Design the inside wall of a hollow collar that ties the two posts of a lifting column. The carriage travels in the space that this wall surrounds, so nothing may project into it.

Take the lift screw as origin, x toward the work and y across. Two 15 mm plates lie above and below, 70 mm apart. Their inner edge is a U: sides at y = ±385, back at x = −320, corner radii 25 mm. The outer wall's end pieces have their inside faces at x = 60, and the box is welded shut all round.

Tilting the rated load puts up to 540 N of shear on each millimetre of the wall (estimate). Yearly need: 24. The surroundings are dry but dusty, with weld spatter.

Shear sets the thickness. In 5 mm sheet, 540 N/mm gives 108 MPa, inside the 135 MPa or so that S235 bears in shear; 3 mm would see 180 MPa. The depth is the 70 mm between the plates.

I cut one strip by laser and fold it twice to a U. The face toward the carriage has a radius of 25 mm, so it follows the plates' edge, and the thickness lies on the hollow side, out of the carriage's way. The legs stop at x = 59.5, half a millimetre short of the outer wall's ends, which leaves room for the length to vary after folding.

Because the box is welded shut, air heated by the last seam has to escape. A 6 mm vent in the middle of the back, 20 mm above the lower edge, lets it out.

The model, in build123d:

```python
"""Collar inner wall."""

from build123d import *

POST_Y = 310
FLANGE_W = 120
POST_OUT = POST_Y + FLANGE_W / 2
COLLAR_H = 100
COLLAR_END = 65
COLLAR_T = 5
COLLAR_IN_R = 25
COLLAR_THROAT = 320
COLLAR_PLATE_T = 15  # top and bottom plate carry the tilt torque round the corners, from post to post
COLLAR_WALL_H = COLLAR_H - 2 * COLLAR_PLATE_T
MOUNT_T = 15
COLLAR_IN = POST_OUT + MOUNT_T
UP = (Align.CENTER, Align.CENTER, Align.MIN)
CENTRE = [(0, 0)]


def facing(x, y, z, way, across=None):
    """A place whose z points along way."""
    return Plane((x, y, z), x_dir=across or ((0, 1, 0) if way[0] else (1, 0, 0)), z_dir=way).location


def rounds(points, d, z0, z1, mode=Mode.ADD):
    with Locations(*[(x, y, z0) for x, y in points]):
        Cylinder(d / 2, z1 - z0, align=UP, mode=mode)


def holes(points, d, z0, z1):
    rounds(points, d, z0, z1, Mode.SUBTRACT)


def outline(corners):
    """A sketch through corners (x, y), or (x, y, radius) where one is rounded."""
    with BuildSketch(mode=Mode.PRIVATE) as sketch:
        Polygon(*[c[:2] for c in corners], align=None)
        for c in corners:
            if len(c) > 2 and c[2]:
                fillet(sketch.vertices().sort_by_distance((c[0], c[1], 0))[0], c[2])
    return sketch.sketch


def raise_(sketch, z0, z1, mode=Mode.ADD):
    extrude(Pos(0, 0, z0) * sketch, z1 - z0, dir=(0, 0, 1), mode=mode)


def folded(path, t):
    """The section of sheet t thick that lies to the left of path; each bend is (x, y, inside radius)."""
    points = [Vector(*p[:2]) for p in path]
    lefts = [Vector(0, 0, 1).cross(b - a).normalized() for a, b in zip(points, points[1:])]
    near, far = [], []
    for p, corner, a, b in zip(points, path, lefts[:1] + lefts, lefts + lefts[-1:]):
        q, r, to_left = p + (a + b) * (t / (1 + a.dot(b))), corner[2] if len(corner) > 2 else 0, a.cross(b).Z > 0
        near.append((p.X, p.Y, r and r + t * to_left))
        far.append((q.X, q.Y, r and r + t * (not to_left)))
    return outline(near + far[::-1])


end = COLLAR_END - COLLAR_T - 0.5
with BuildPart() as p:
    raise_(folded([(end, -COLLAR_IN), (-COLLAR_THROAT, -COLLAR_IN, COLLAR_IN_R), (-COLLAR_THROAT, COLLAR_IN, COLLAR_IN_R), (end, COLLAR_IN)], COLLAR_T), 0, COLLAR_WALL_H)
    with Locations(facing(-COLLAR_THROAT, 0, 20, (1, 0, 0))):
        holes(CENTRE, 6, -COLLAR_T, 0)  # vent

result = p.part
```
